Cooling water leaves a milling spindle through its lower face, and this part leads it to two swivel nozzles aimed at the cutter. Counting down from that face, the spindle's fixed nose is 110 mm across and 36 mm long, and a turning collar begins 1 mm below it. The face has two 6 mm water outlets 76 mm from the axis, opposite each other, and four M6 threads on a 146 mm circle at 45° to them; the nozzles have M10 × 1 threads. Water arrives at up to 4 bar, some 6 litres a minute at each outlet, and slurry splashes the outside. Each of 200 spindles a year needs one.

A plain ring does the job, because each nozzle can sit straight below its outlet: two short drillings and no cross-holes to plug.

- The ring is 36 mm high, so it ends level with the nose and clears the turning collar. Its 110 mm bore centres it on the nose, and the outside is 180 mm.
- From above, each channel is 6 mm wide, like the outlet. At 6 litres a minute the water runs at 3.5 m/s.
- A recess 13.2 mm across and 1.2 mm deep holds a 10 × 1.5 mm O-ring, squeezed by 20%.
- From below, M10 × 1 threads 12 mm deep meet the channels.
- Four counterbores, 18 mm deep, hide the M6 heads from the slurry and let 25 mm screws reach the spindle.

The ring is turned from thick 6061 tube, drilled from both faces and anodised against the water.

CAD program (build123d, mm):

```python
"""Water ring. Z points up from a zero 127 mm above the spindle's lower face: the ring's top is z = -127 and its underside z = -163."""

import math
from dataclasses import dataclass
from types import SimpleNamespace as Sizes
from build123d import *

X = Vector(1, 0, 0)
Z = Vector(0, 0, 1)
PITCH = {3: 0.5, 4: 0.7, 5: 0.8, 6: 1, 8: 1.25, 10: 1.5, 12: 1.75, 16: 2}  # ISO 261 coarse
CLEAR = {3: 3.4, 4: 4.5, 5: 5.5, 6: 6.6, 8: 9, 10: 11, 12: 13.5, 16: 17.5}  # ISO 273 medium
DRILL_POINT = 140
LEAD_IN = 0.8  # chamfer at the mouth of a seat
SLIP = 0.04  # play of a pilot or a sliding hub, off the shaft
TIGHT = 0.012  # interference of a pressed seat, k5 or M6


def facing(way, x=0, y=0, z=0):
    """The plane through a point that looks along an axis."""
    return Plane((x, y, z), x_dir=Z if abs(way.X) > 0.5 else X, z_dir=way)


def polar(radius, angle):
    return radius * math.cos(math.radians(angle)), radius * math.sin(math.radians(angle))


def circle_of(count, diameter, start=None):
    return [polar(diameter / 2, (180 / count if start is None else start) + k * 360 / count) for k in range(count)]


def turned(outline, plane=Plane.XY):
    """The outline (radius, z) revolved about the plane's normal."""
    with BuildPart() as part:
        with BuildSketch(Plane(plane.origin, x_dir=plane.x_dir, z_dir=-plane.y_dir)):
            Polygon(*outline, align=None)
        revolve(axis=Axis(plane.origin, plane.z_dir))
    return part.part


def stepped(start, *steps, edge=0.5):
    """The outline (radius, z) of steps (diameter, end) with both ends chamfered; a bore takes a negative edge."""
    points, z = [], start
    for d, end in steps:
        points += [(d / 2, z), (d / 2, end)]
        z = end
    (first, _), (last, _) = points[0], points[-1]
    return [(first - edge, start), (first, start + abs(edge)), *points[1:-1], (last, z - abs(edge)), (last - edge, z)] if edge else points


def round_piece(outside, inside=None):
    return turned([*outside, *(inside or [(0, outside[0][1]), (0, outside[-1][1])])[::-1]])


@dataclass
class Holes:
    """Holes into a face, which is the plane. kind: drill, ream or tap; sink: a counterbore (diameter, depth); way: drilled on past the thread."""

    plane: Plane
    points: list
    d: float
    depth: float
    kind: str = "drill"
    through: bool = False
    sink: tuple = None
    fine: float = None
    way: float = 0

    @property
    def pitch(self):
        return self.fine or PITCH[self.d]

    @property
    def drill_d(self):
        return round(self.d - (self.pitch if self.kind == "tap" else 0.3 if self.kind == "ream" else 0), 2)

    @property
    def drill_depth(self):
        return self.depth + self.way + (0 if self.through or self.kind == "drill" else 2 * self.pitch if self.kind == "tap" else 1)

    def places(self, lift=0):
        """Where a screw's head bears."""
        return [self.plane.location * Pos(x, y, lift - (self.sink[1] if self.sink else 0)) for x, y in self.points]

    def cutters(self):
        r, core = self.d / 2, self.drill_d / 2
        mouth = [(self.sink[0] / 2, 1), (self.sink[0] / 2, -self.sink[1]), (r, -self.sink[1])] if self.sink else [(r, 1)]
        pilot = [(core, -self.depth), (core, -self.drill_depth)] if self.drill_depth > self.depth else []
        point = 0 if self.through or self.drill_d > 25 else core / math.tan(math.radians(DRILL_POINT / 2))
        tool = turned([(0, 1), *mouth, (r, -self.depth), *pilot, (0, -self.drill_depth - point)])
        return [self.plane.location * Pos(x, y) * tool for x, y in self.points]

    def threads(self):
        ends = lambda x, y, z: list(self.plane.from_local_coords((x, y, z)))
        return [{"male": False, "d": self.d, "pitch": self.pitch, "from": ends(x, y, 0), "to": ends(x, y, -self.depth)} for x, y in self.points]


def machine(features):
    """Cuts the named features from the part that is being built."""
    for feature in features.values():
        add(feature.cutters(), mode=Mode.SUBTRACT)


FOREARM_LENGTH = 1100
HAND_LENGTH = 230
WRIST_REDUCER = Sizes(flange_d=210, body_d=174, carrier_d=140, front=6, flange=(64, 76), height=80, input_d=36, case_bolts=(16, 8, 192), output_bolts=(12, 10, 116), grip=56, play=0.08)
HAND_REDUCER = Sizes(**{**vars(WRIST_REDUCER), "flange": (10, 24)})
PLANETARY = Sizes(ratio=3, pilot=48, flange=(108, 8), body=(84, 30), neck=(60, 49), bolts=(4, 5, 96), sun=(36, -14, 21), output=(30, 21.1))
WRIST_MOTOR = Sizes(square=126, corner=46, flange=11, pilot=110, bolts=(4, 8, 130), length=130, cap=(100, 160), shaft=(24, 40), key=(8, 3), rotor=(74, 22, 88), plug=24)
PILOT_HEIGHT = 4
BEARINGS = {"6003": (17, 35, 10), "6010": (50, 80, 16), "6203": (17, 40, 12), "3003": (17, 35, 14), "61812": (60, 78, 10)}
HUB_SEAL = (50, 80, 8)


def bolt_holes(plane, bolts, depth, kind="drill", **more):
    count, thread, circle = bolts
    return Holes(plane, circle_of(count, circle), thread if kind == "tap" else CLEAR[thread], depth, kind, **more)


HORN = Sizes(pivot=(-440, 650), gap=184, ear=34, boss_d=96, edge=9, lashing=[(-430, 478), (-275, 478)],
             outline=[(-250, 393), (-520, 415), (-572, 520), (-528, 728), (-385, 742), (-215, 550), (-70, 486)], tail=(130, 478),
             bridge=[(-250, 396), (-490, 418), (-540, 490), (-522, 500), (-478, 438), (-250, 414)])
BALANCER = Sizes(y=-200, d=172, rear=-165, head=(200, 410, 485), collar=(174, 90), rod_d=45, rod_length=500, bore=80, eye=(76, 54), block=(205, 245), drop=138, flat=76, port=422, gallery=62)
PIN = Sizes(d=30, shoulder=38, play=0.25, flange=(62, 6), bolts=(3, 5, 50))
WIPER_WIDTH = 4
BUSH_FACE = BALANCER.collar[0] / 2 - WIPER_WIDTH
EAR_FACE = HORN.gap / 2 + HORN.ear + 2
FOREARM = Sizes(wall=13, rear=-185, nose=735, boss_d=336, motor_face=90, motor_wall=30, cup_d=286, side=131, bulkhead=(-60, -38), rear_rim=22, nose_rim=66)
MOTOR_PLATE = Sizes(thickness=20, length=468, width=180, corner=56, opening=(414, 120))
PULLEY = Sizes(teeth=28, pitch=8, belt=20, face=22, flange=(78, 1.5), hubs={30: (40, 14), 50: (58, 20)}, groove=(5.6, 3.6), land=0.69, back=1.55)  # HTD 8M
BELT_X = {"A4": -80, "A5": -118}  # the two pulleys of a belt have their flanges on opposite sides
ROLLER = Sizes(teeth=22, span=(9, 31), y=19.7, throw=6, hub=(22, 35), height=33, key=14, screw_seat=14)
ROLLER_SPACER = BELT_X["A4"] - BELT_X["A5"]
WRIST = Sizes(neck_d=200, lip=5, cross=-200, rear_r=86, gap=84, floor=102, side=132, rim=17, room=(100, 56), bridge=59, bridge_slope=30, buffer=180)
ARMS = {1: Sizes(tip_r=124, out=16), -1: Sizes(tip_r=90, out=0)}  # the fork's arms by their side along y; the far one holds the A5 reducer and stands further out
SPUR = Sizes(module=2.5, width=16, hub=8, backlash=0.1)
TEETH = {"spur gear": 32, "large spur gear": 64, "idler gear": 48, "small idler gear": 32}  # under 7 m/s at the pitch line
IDLER_FOOT = Sizes(d=60, width=26, thickness=10, pilot=(16, 8), screws=44)
LARGE_BEVEL = Sizes(module=4, teeth=22, face=12, neck=42, out=ARMS[1].out, hub=[(65, 54), (60 + TIGHT, 105), (HUB_SEAL[0], 124)],
                    bore=[(40 - TIGHT, 58), (36, 84), (35 - TIGHT, 94), (30 - TIGHT, 124)])
CARTRIDGE = Sizes(start=54, end=116, flange=14, shim=0.5)
SMALL_CARTRIDGE = Sizes(d=60, flange_d=88, bolts=(4, 6, 74), seat=WRIST.floor)
LARGE_CARTRIDGE = Sizes(d=100, flange_d=128, bolts=(4, 6, 114), seat=WRIST.floor + ARMS[1].out)
INPUT_CARTRIDGE = Sizes(**{**vars(LARGE_CARTRIDGE), "seat": 110}, rear_bearing=88, seal=113)
SHAFT_D, SHOULDER_D, SPACER_BORE, WHEEL_BORE = 17, 22, 17.25, 30
SWING = Sizes(d=164, half=80, carrier=54, lip=4, mouth=174, nose_d=190, room=[(0, -55), (56, -55), (62, -49), (62, 14), (44, 31), (0, 31)])
FLANGE = Sizes(d=160, pilot=(80, 8), bolts=(6, 10, 125), dowel=10, lip=4)  # ISO 9409-1-125-6-M10
A6_OUTPUT = SWING.mouth + HAND_REDUCER.flange[1]
FLANGE_THICKNESS = HAND_LENGTH - A6_OUTPUT
GEAR_END = CARTRIDGE.end + SPUR.hub + SPUR.width
SHAFT_END = GEAR_END + 4
MOTOR_X = FOREARM.rear - MOTOR_PLATE.thickness
CROSS_X = FOREARM_LENGTH + WRIST.cross
PLANETARY_X = FOREARM.rear + PLANETARY.neck[1]
A6_SHAFT = Sizes(bar=18, bore=0, d=17, span=(PLANETARY_X - 24, CROSS_X - 15), raw=(PLANETARY_X + 1, CROSS_X - LARGE_BEVEL.bore[2][1]),
                 keys=(PLANETARY_X - 11, CROSS_X - 32), clips=(CROSS_X - 18.4,), rear=0, front=TIGHT)
SOCKET_END = Sizes(d=36, start=MOTOR_X + PILOT_HEIGHT + 1, depth=37)  # on a wrist motor's shaft
LAYSHAFT_D = 30
SPINDLE = Sizes(d=180, top=286, spigot=(172, 306), flange=(208, -127), nose=(110, -163), bolts=(6, 6, 195), rotor_d=100, shaft_d=70, collar=(94, -182), port_z=160, channel=76, air=64)
SPINDLE_HOUSING = Sizes(d=220, span=(-103, 76), flat=105)
WATER_RING = Sizes(d=180, bolts=(4, 6, 146), channel=6, seal=(10, 1.5))
NOZZLES = [(0, -SPINDLE.channel), (0, SPINDLE.channel)]
ring_top, ring_under = facing(Z, z=SPINDLE.flange[1]), facing(-Z, z=SPINDLE.nose[1])
RING_HEIGHT = SPINDLE.flange[1] - SPINDLE.nose[1]
WATER_RING_CUTS = {"screw holes": bolt_holes(ring_under, WATER_RING.bolts, RING_HEIGHT, through=True, sink=(11, 18)), "nozzle threads": Holes(ring_under, NOZZLES, 10, 12, "tap", fine=1),
                   "channels": Holes(ring_top, NOZZLES, WATER_RING.channel, 23, sink=(13.2, 1.2))}


def layshaft_steps(axis):
    """Collar, the pulley's seat, and the journal in the bulkhead."""
    return [(SOCKET_END.d, BELT_X[axis] - PULLEY.hubs[LAYSHAFT_D][1]), (LAYSHAFT_D, FOREARM.bulkhead[0] - 2), (SHOULDER_D, FOREARM.bulkhead[0]), (SHAFT_D + TIGHT, FOREARM.bulkhead[0] + BEARINGS["6003"][2])]


def cartridge_outline(size, bearing, *rear):
    """A seat for the bearing at the front; at the rear another, or the given steps."""
    end, (_, d, width) = size.seat + CARTRIDGE.flange, BEARINGS[bearing]
    return (stepped(CARTRIDGE.start, (size.d - SLIP / 2, size.seat + CARTRIDGE.shim), (size.flange_d, end), edge=LEAD_IN),
            stepped(CARTRIDGE.start, (d - TIGHT, CARTRIDGE.start + width), *(rear or [(d - 6, end - width), (d - TIGHT, end)]), edge=-0.5))


socket_floor = SOCKET_END.start + SOCKET_END.depth
IDLER_AT = CARTRIDGE.end + SPUR.hub + 1
idler_foot_top = facing(Z, z=WRIST.floor + IDLER_FOOT.thickness)
TURNED = {
    "trunnion pin": (stepped(-74, (PIN.d - SLIP, BUSH_FACE + PIN.play - EAR_FACE), (PIN.shoulder - SLIP, 0), PIN.flange, edge=1), None),
    "rod pin": (stepped(-124, (PIN.d - SLIP, 0), PIN.flange, edge=1), None),
    "A4 layshaft": (stepped(SOCKET_END.start, *layshaft_steps("A4")),
                    [*stepped(SOCKET_END.start, (WRIST_MOTOR.shaft[0], 0), edge=-0.5)[:2], (WRIST_MOTOR.shaft[0] / 2, socket_floor), (10, socket_floor), (10, socket_floor + 1), (0, socket_floor + 4.64)]),
    "A5 layshaft": (stepped(A6_SHAFT.span[0], (SHAFT_D, A6_SHAFT.raw[0]), *layshaft_steps("A5")), None),
    "roller spacer": (stepped(0, (ROLLER.hub[0], ROLLER_SPACER)), None),
    "bearing spacer": (stepped(LARGE_BEVEL.bore[0][1], (SHOULDER_D, LARGE_BEVEL.bore[1][1]), edge=0.3), stepped(LARGE_BEVEL.bore[0][1], (SPACER_BORE, LARGE_BEVEL.bore[1][1]), edge=-0.3)),
    "idler pin": (stepped(WRIST.floor - IDLER_FOOT.pilot[1], (IDLER_FOOT.pilot[0] - SLIP / 2, WRIST.floor), (IDLER_FOOT.d, idler_foot_top.origin.Z), (SHOULDER_D, IDLER_AT), (SHAFT_D + TIGHT, SHAFT_END - 1)), None),
    **{name: (stepped(CARTRIDGE.end, (bore + 14, GEAR_END - SPUR.width), (SPUR.module * (TEETH[name] + 2), GEAR_END)), stepped(CARTRIDGE.end, (bore, GEAR_END), edge=-0.5))
       for name, bore in (("spur gear", SHAFT_D), ("large spur gear", WHEEL_BORE))},
    **{name: (stepped(GEAR_END - SPUR.width, (SPUR.module * (TEETH[name] + 2), GEAR_END)), stepped(GEAR_END - SPUR.width, (31, IDLER_AT), (BEARINGS["3003"][1] - TIGHT, GEAR_END), edge=-0.5))
       for name in ("idler gear", "small idler gear")},
    "tool flange": (stepped(-FLANGE_THICKNESS - FLANGE.lip, (FLANGE.d, 0), edge=1),
                    stepped(-FLANGE_THICKNESS - FLANGE.lip, (WRIST_REDUCER.carrier_d, -FLANGE_THICKNESS), (50, -FLANGE.pilot[1]), (FLANGE.pilot[0], 0), edge=-LEAD_IN)),
    "spindle housing": (stepped(SPINDLE_HOUSING.span[0], (SPINDLE_HOUSING.d, SPINDLE_HOUSING.span[1]), edge=2), stepped(SPINDLE_HOUSING.span[0], (SPINDLE.d, SPINDLE_HOUSING.span[1]), edge=-1)),
    "water ring": (stepped(SPINDLE.nose[1], (WATER_RING.d, SPINDLE.flange[1]), edge=2), stepped(SPINDLE.nose[1], (SPINDLE.nose[0], SPINDLE.flange[1]), edge=-1)),
    "small cartridge": cartridge_outline(SMALL_CARTRIDGE, "6203"),
    "large cartridge": cartridge_outline(LARGE_CARTRIDGE, "6203"),
    "input cartridge": cartridge_outline(INPUT_CARTRIDGE, "61812", (74, INPUT_CARTRIDGE.rear_bearing), (BEARINGS["61812"][1] - TIGHT, INPUT_CARTRIDGE.seal), (HUB_SEAL[1], INPUT_CARTRIDGE.seat + CARTRIDGE.flange)),
}


def lathe_piece(name, features={}, *grooves):
    outside, inside = TURNED[name]
    with BuildPart() as piece:
        add(round_piece(outside, inside and [*inside, *([] if inside[-1][0] else [(0, outside[-1][1])])]))
        machine(features)
        for groove in grooves:
            add(groove, mode=Mode.SUBTRACT)
    return piece.part


def point(frame, x=0, y=0, z=0):
    return list((frame * Pos(x, y, z)).position)


result = lathe_piece('water ring', WATER_RING_CUTS)
```
